- Holds the electronics inside a mowing robot, and lifts out as one unit.
- Datum: the robot's middle; x toward the tail, y across, in mm.
- Stands on four pillars with M4 threads at (-200, ±62) and (124, ±56).
- Main board, 170 x 120, centred at (-70, 0): six M3 holes at x = -149, -70 and 9, y = ±54, with air beneath.
- Four units with two M3 threads each in their bases: (-221 and -179, -88), (-226 and -174, 88), (49 and 111, 32), (53 and 107, -28).
- Motor leads with plugs rise at (-222, 0) through a grommet for a 24 mm hole.
- Room: x from -255 to 142; y within ±118 as far as x = 55, then ±82.
- About 0.45 kg of electronics, shocks of 5 g.
- Dry, 50 a year.

One flat sheet can carry everything if it is stiff enough between the pillars, 324 mm apart. In 2 mm 5052 aluminium the tray weighs about 0.4 kg. With its load, 5 g makes 42 N, which bends it by under 2 mm at roughly 12 MPa, so it needs no folded edges.

The outline uses most of the room: 380 mm long and 224 mm wide, narrowing through slanted shoulders to 144 mm toward the tail. It ends 2 mm short of the rear limit.

Six holes of 4.2 mm take clinched standoffs for the main board, so no loose nuts lie under it. They are drilled and reamed, since clinching needs a close hole. The units' eight screws pass 3.4 mm holes from below, and the pillars' screws 4.5 mm holes from above. The 24 mm port takes the grommet. All other cuts come from the laser in one pass.

CAD program (OpenSCAD, mm):

```openscad
// Tray.

$fn = 96;

TRAY_T = 2;
STANDOFF_D = 4.2;
TRAY = [[-240, 112], [20, 112], [60, 72], [140, 72]];
TRAY_R = 8;
FRONT_PILLARS = [for (side = [-1, 1]) [-200, side * 62]];
REAR_PILLARS = [for (side = [-1, 1]) [124, side * 56]];
TRAY_PORT = [-222, 0, 24];  // x, y, diameter
BOARD_X = -70;
BOARD_HOLES = [for (i = [-1, 0, 1], k = [-1, 1]) [i * 79, k * 54]];
MODULES = [  // x, y, length
    [-200, -88, 56],  // receiver
    [-200, 88, 66],   // modem
    [80, 32, 76],     // solar
    [80, -28, 68],    // tracker
];
CLEAR_M3 = 3.4;
CLEAR_M4 = 4.5;
eps = 0.01;

// The corners of an outline that is symmetric about the x axis, anticlockwise.
function both_sides(half) = concat(
    [for (p = half) [p[0], -p[1]]],
    [for (i = [len(half) - 1 : -1 : 0]) half[i]]
);

function module_screws(m) = [for (k = [-1, 1]) [m[0] + k * (m[2] / 2 - 7), m[1]]];

// A polygon with its outer and inner corners rounded to radius r.
module rounded_polygon(corners, r) {
    offset(r = -r) offset(r = 2 * r) offset(delta = -r)
        polygon(corners);
}

module holes(points, d) {
    for (p = points)
        translate([p[0], p[1], -eps])
            cylinder(d = d, h = TRAY_T + 2 * eps);
}

difference() {
    linear_extrude(TRAY_T)
        rounded_polygon(both_sides(TRAY), TRAY_R);

    holes(concat(FRONT_PILLARS, REAR_PILLARS), CLEAR_M4);
    translate([BOARD_X, 0, 0])
        holes(BOARD_HOLES, STANDOFF_D);
    for (m = MODULES)
        holes(module_screws(m), CLEAR_M3);
    holes([TRAY_PORT], TRAY_PORT[2]);
}
```
